This part guides a drone's battery onto its plug and carries it in flight. Coordinates are from the hub's centre, +y to the rear.

- Pack: 124 × 230 × 93 mm (x, y, z), edges rounded 6 mm, 5.3 kg. It slides in from the rear until its nose is at y = -150, with its underside at z = -48.5. The hub's door, screwed shut behind it, then keeps it from sliding back.
- Power socket: flange 74 × 24 mm, its mating face at y = -157, z = 20, two M4 screws at x = ±32. The pack's plug is 44 × 18 mm.
- Belly ring: top at z = -76, two M4 screws from below at (±13, -152).
- Cross tubes, 19.05 mm, run along x at y = ±90, z = -62. The rear one may carry load; the front one must stay clear.
- Nothing above z = 49. It is fitted from below through a 286 mm round opening.
- A hard landing makes the pack press down with 280 N.
- Yearly need: 80.

Rails, socket mount, foot and tube eyes in one piece suit sintered PA12, built with the rails level.

The pack needs guiding, not boxing in. The tray is a trough with 2.5 mm walls and 0.5 mm of play at each side. Above z = -24 only the front wall and two hoops remain; the hoops, each 14 mm wide, hold the pack down. A window of 84 × 190 mm opens the floor.

The 280 N goes to two places. In front, a foot 44 mm wide stands on the belly ring, with M4 inserts for its screws. Behind, two eyes, each 20 mm wide, hang on the rear cross tube; their 19.5 mm bores let it slide in after the tray is up. The floor's underside is at z = -51, which clears the front tube by 1.5 mm.

The front wall is 4 mm thick and stops the pack's nose. A 3 mm pad on it brings the socket to its place, and a 48 × 22 mm opening lets the plug through.

The model, in build123d:

```python
"""Battery tray. Two rails and two hoops guide the pack onto its socket. The foot stands on the belly ring, and the rear cross tube runs through the eyes."""

from build123d import *

HUB = [(0, 102, 0), (70, 97, -8), (135, 82, -21), (184, 52, -45), (207, 0, -90), (195, -40, -122), (163, -76, -139), (90, -114, -163), (0, -126, -180)]  # radius, height, heading
HUB_R = max(row[0] for row in HUB)
BELLY_Z = -76
M4_INSERT = (5, 6)
INSERT_ROOM = 3
LEG_Y = 90
LEG_Z = -62
SOCKET_BORE = 19.5
PACK, PACK_EDGE, PACK_NOSE, PACK_Z = (124, 230, 93), 6, -150, -2  # PACK_Z is its middle
PACK_PLUG = (44, 18)
PACK_PLUG_Z = 20
TRAY_WALL, TRAY_PLAY, TRAY_END, TRAY_FRONT, TRAY_RAIL_Z, TRAY_HOOP, TRAY_WINDOW = 2.5, 0.5, 86, 4, -24, 14, (84, 190)
TRAY_HOOP_Y, TRAY_EYE_X, TRAY_EYE_W, TRAY_EYE_D = 56, 46, 20, 24
TRAY_FOOT, TRAY_SCREWS, TRAY_PAD, TRAY_FRONT_WINDOW = (44, 10), [(-13, -152), (13, -152)], 3, (90, 30)
MAIN_SOCKET, MAIN_FLANGE, MAIN_SCREW_SPAN = (52, 24, 21), (74, 3), 64
UP = (Align.CENTER, Align.CENTER, Align.MIN)


def across(y, z=0):
    """An upright plane that faces forward, with its origin on the hub's middle plane."""
    return Plane((0, y, z), x_dir=(1, 0, 0), z_dir=(0, -1, 0))


MAIN_SCREWS = [(side * MAIN_SCREW_SPAN / 2, 0) for side in (-1, 1)]


def pack_section(play=0):
    with BuildSketch() as outline:
        RectangleRounded(PACK[0] + 2 * play, PACK[2] + 2 * play, PACK_EDGE + play)
    return outline.sketch


middle, floor, front = PACK_Z + TRAY_PLAY, PACK_Z - PACK[2] / 2 - TRAY_WALL, PACK_NOSE - TRAY_FRONT
outside, inside = pack_section(TRAY_PLAY + TRAY_WALL), pack_section(TRAY_PLAY)
with BuildPart() as tray:
    extrude(across(TRAY_END, middle) * outside, TRAY_END - front)
    extrude(across(TRAY_END, middle) * inside, TRAY_END - PACK_NOSE, mode=Mode.SUBTRACT)
    with BuildSketch(Plane.YZ):
        for start, end in ((PACK_NOSE + TRAY_HOOP, TRAY_HOOP_Y), (TRAY_HOOP_Y + TRAY_HOOP, HUB_R)):
            with Locations((start, TRAY_RAIL_Z)):
                RectangleRounded(end - start, PACK[1], TRAY_HOOP, align=(Align.MIN, Align.MIN))
    extrude(amount=PACK[0], both=True, mode=Mode.SUBTRACT)
    with BuildSketch(Plane.XY.offset(floor)), Locations((0, PACK_NOSE + PACK[1] / 2)):
        RectangleRounded(*TRAY_WINDOW, TRAY_HOOP)
    extrude(amount=TRAY_WALL, mode=Mode.SUBTRACT)
    with BuildSketch(across(PACK_NOSE)):
        Polygon((-TRAY_FOOT[0] / 2, BELLY_Z), (TRAY_FOOT[0] / 2, BELLY_Z), (PACK[0] / 2 - PACK_EDGE, floor), (PACK_EDGE - PACK[0] / 2, floor), align=None)
    extrude(amount=TRAY_FRONT)
    with Locations((0, TRAY_SCREWS[0][1], BELLY_Z)):
        Box(*TRAY_FOOT, floor - BELLY_Z, align=UP)
    with BuildSketch(across(front, PACK_PLUG_Z)):
        RectangleRounded(MAIN_FLANGE[0] + 4, MAIN_SOCKET[1] + 4, 4)
    extrude(amount=TRAY_PAD)
    with BuildSketch(across(PACK_NOSE)):
        with Locations((0, PACK_PLUG_Z)):
            RectangleRounded(PACK_PLUG[0] + 4, PACK_PLUG[1] + 4, 2)
        with Locations((0, TRAY_RAIL_Z + PACK_EDGE)):
            RectangleRounded(*TRAY_FRONT_WINDOW, TRAY_HOOP)
        with Locations(*[(x, PACK_PLUG_Z) for x, _ in MAIN_SCREWS]):
            Circle(M4_INSERT[0] / 2)
    extrude(amount=TRAY_FRONT + TRAY_PAD, mode=Mode.SUBTRACT)
    with BuildSketch(Plane.YZ.offset(-TRAY_EYE_X), Plane.YZ.offset(TRAY_EYE_X)), Locations((LEG_Y, LEG_Z)):
        Circle(TRAY_EYE_D / 2)
        Rectangle(TRAY_EYE_D / 2, floor + TRAY_WALL - LEG_Z, align=(Align.MAX, Align.MIN))
    extrude(amount=TRAY_EYE_W / 2, both=True)
    with Locations((0, LEG_Y, LEG_Z)):
        Cylinder(SOCKET_BORE / 2, 2 * PACK[0], rotation=(0, 90, 0), mode=Mode.SUBTRACT)
    with Locations(*[(x, y, BELLY_Z) for x, y in TRAY_SCREWS]):
        Cylinder(M4_INSERT[0] / 2, M4_INSERT[1] + INSERT_ROOM, align=UP, mode=Mode.SUBTRACT)

result = tray.part
```
